The front of a robot's tower has a recess with a leaning panel and a start button. This part lines it. Datum: tower axis and lower edge of the recess, z up, mm.

- Cover opening: 108.8 wide, z −0.4 to 217.4, corner radius 10.4. The covers' outside radius is about 131 up to z 18 and 112 above.
- Mast: front face 40 ahead of the axis, with slots for M5 nuts at x ±20 and a 4 mm pin at x 0, z 232.
- Rib on the mast behind the recess's foot, z 14 to 40: its notch for the foot is 108.8 wide and ends 92 ahead of the axis.
- Panel: 160 long, 100 wide at the foot and 88 at the top, taped on, leaning back 17.6°.
- Button: centre 86 ahead of the axis, z 103, square to the panel; 22 mm thread, body 32 deep, nut behind.
- A hard push on the button, 100 N, must not strain the covers.
- Public indoor use; 20 a year.

The button's push has to reach the mast, not the thin covers, so the liner hangs on the mast and only fills their opening, with a 0.4 mm gap. Its curved rim, sloping back and rear supports rule out a simple forming tool. I sinter it in PA12 and paint it.

The back wall is a ramp, 3 mm thick, that leans 17.6° and carries the panel. It has a 22.3 mm hole for the button. The rim is 2.5 mm wide, 3.5 mm at the top, and follows the covers' outside. Only from z 18 to about 66 do the ramp's edges stand out of the covers instead, by up to 15 mm.

At the top a lug, 56 mm wide and 5 mm thick, takes two M5 screws, and a 4.2 mm hole finds the mast's pin. Below the button a strut, 30 × 3 mm, runs back to the mast's face. Under 100 N it sees 1.1 MPa; at about 51 mm long it would buckle near 430 N. It lies 24 mm below the button's centre, so the nut can still be turned. The foot of the ramp is hollow behind.

The model, in CadQuery:

```python
"""Recess liner. z is measured from the ground: the recess's lower edge lies at z = 610. The front faces -y."""

import math
import cadquery as cq

DOWEL_LOOSE = 4.2
MAST_W = 80
MAST_PORT = 20
WALL = 3
SHOULDER_Z = 312
SHOULDER_R = 155
SLEEVE_TOP, SLEEVE_R0, SLEEVE_R1 = 628, 153, 130
COLUMN_R = 112
RECESS_W, RECESS_R, RECESS_Z0, RECESS_Z1, RECESS_RIM, RECESS_BROW, RAMP_Y0, RAMP_Y1 = 108, 10, 610, 821, 2.5, 6, -119, -52
LEAN = math.atan2(RAMP_Y1 - RAMP_Y0, RECESS_Z1 - RECESS_Z0)
LINER_WALL, RAMP_KNEE_Y = 3, -96
BUTTON_UP = 108
LINER_SCREW_Z, LINER_LUG_W = 842, 56
BUTTON_HOLE = 22.3
CLEAR = {3: 3.4, 4: 4.5, 5: 5.5, 6: 6.6, 8: 9}
SIDES = (1, -1)


def sleeve_r(z):
    return SLEEVE_R0 + (SLEEVE_R1 - SLEEVE_R0) * (z - SHOULDER_Z) / (SLEEVE_TOP - SHOULDER_Z)


RAMP = cq.Plane((0, RAMP_Y0, RECESS_Z0), (1, 0, 0), (0, -math.cos(LEAN), math.sin(LEAN)))  # the recess's back wall; y runs up it
MAST_PAD = 5  # thickness of a printed lug on the mast


def recess_outline(grow=0.0):
    """The recess's rounded front outline, run forward from the column's axis."""
    return (
        cq.Workplane("XZ", origin=(0, 0, (RECESS_Z0 + RECESS_Z1 + RECESS_BROW) / 2))
        .rect(RECESS_W + 2 * grow, RECESS_Z1 + RECESS_BROW - RECESS_Z0 + 2 * grow)
        .extrude(SHOULDER_R)
        .edges("|Y")
        .fillet(RECESS_R + grow)
    )


knee = RECESS_Z0 + (RAMP_KNEE_Y - RAMP_Y0) / math.tan(LEAN)  # below this the back of the ramp's foot is upright
behind = LINER_WALL / math.cos(LEAN)
top, roof, brow_r = RECESS_Z1 + RECESS_BROW, RECESS_Z1 - RECESS_RIM, COLUMN_R - RECESS_BROW

ramp_wedge = (
    cq.Workplane("YZ")
    .polyline([(RAMP_Y0, RECESS_Z0), (RAMP_Y1, RECESS_Z0), (RAMP_Y1, RECESS_Z1)])
    .close()
    .extrude(RECESS_W / 2, both=True)
)
skin = (
    cq.Workplane("XZ")
    .polyline([
        (0, RECESS_Z0),
        (sleeve_r(RECESS_Z0), RECESS_Z0),
        (SLEEVE_R1, SLEEVE_TOP),
        (COLUMN_R, SLEEVE_TOP),
        (COLUMN_R, top),
        (brow_r + WALL, top),
        (brow_r - WALL, RECESS_Z1),
        (0, RECESS_Z1),
    ])
    .close()
    .revolve(360, (0, 0), (0, 1))
    .union(ramp_wedge)
)

# the roof rounds up into the column's face
slope = math.atan2(top + 2 - roof, COLUMN_R + RECESS_RIM + 3 - brow_r - 1)
tangent = RECESS_R * math.tan(slope / 2)
room = (
    cq.Workplane("XZ")
    .moveTo(0, RECESS_Z0)
    .lineTo(SHOULDER_R, RECESS_Z0)
    .lineTo(SHOULDER_R, top + 2)
    .lineTo(COLUMN_R + RECESS_RIM + 3, top + 2)
    .lineTo(brow_r + 1 + tangent * math.cos(slope), roof + tangent * math.sin(slope))
    .tangentArcPoint((brow_r + 1 - tangent, roof), relative=False)
    .lineTo(0, roof)
    .close()
    .revolve(360, (0, 0), (0, 1))
    .intersect(recess_outline(-RECESS_RIM))
    .intersect(cq.Workplane(RAMP).rect(400, 800).extrude(400))
)

# hollow behind the ramp's foot
hollow = (
    cq.Workplane("YZ")
    .polyline([
        (RAMP_Y0 + behind + 1, RECESS_Z0 + WALL),
        (RAMP_KNEE_Y + behind, RECESS_Z0 + WALL),
        (RAMP_KNEE_Y + behind, knee),
    ])
    .close()
    .extrude(RECESS_W / 2 - RECESS_R, both=True)
)

# lug on the mast
lug = (
    cq.Workplane("XY", origin=(0, -MAST_W / 2 - MAST_PAD, RECESS_Z1 - 14))
    .box(LINER_LUG_W, MAST_PAD, LINER_SCREW_Z - RECESS_Z1 + 24, centered=(True, False, False))
)
lug_foot = (
    cq.Workplane("XY", origin=(0, -MAST_W / 2 - 20, RECESS_Z1 - 14))
    .box(LINER_LUG_W, 20, 14, centered=(True, False, False))
)

# a strut takes the push on the button to the mast
strut = (
    cq.Workplane("XY", origin=(0, -MAST_W / 2 - 60, knee + 4))
    .box(30, 60, WALL, centered=(True, False, False))
)

button_hole = cq.Workplane(RAMP).center(0, BUTTON_UP).circle(BUTTON_HOLE / 2).extrude(5, both=True)
lug_face = cq.Workplane("XZ", origin=(0, -MAST_W / 2, LINER_SCREW_Z))
liner_holes = lug_face.pushPoints([(side * MAST_PORT, 0) for side in SIDES]).circle(CLEAR[5] / 2).extrude(MAST_PAD)
liner_dowel = lug_face.circle(DOWEL_LOOSE / 2).extrude(MAST_PAD)

liner = (
    cq.Workplane("YZ")
    .polyline([
        (-SHOULDER_R, RECESS_Z0),
        (RAMP_KNEE_Y + behind, RECESS_Z0),
        (RAMP_KNEE_Y + behind, knee),
        (RAMP_Y1 + behind, RECESS_Z1),
        (RAMP_Y1 + behind, top),
        (-SHOULDER_R, top),
    ])
    .close()
    .extrude(RECESS_W, both=True)
    .intersect(recess_outline())
    .intersect(skin)
    .cut(hollow)
    .union(lug)
    .union(lug_foot)
    .union(strut)
    .cut(room)
    .cut(button_hole)
    .cut(liner_holes)
    .cut(liner_dowel)
)

result = liner
```
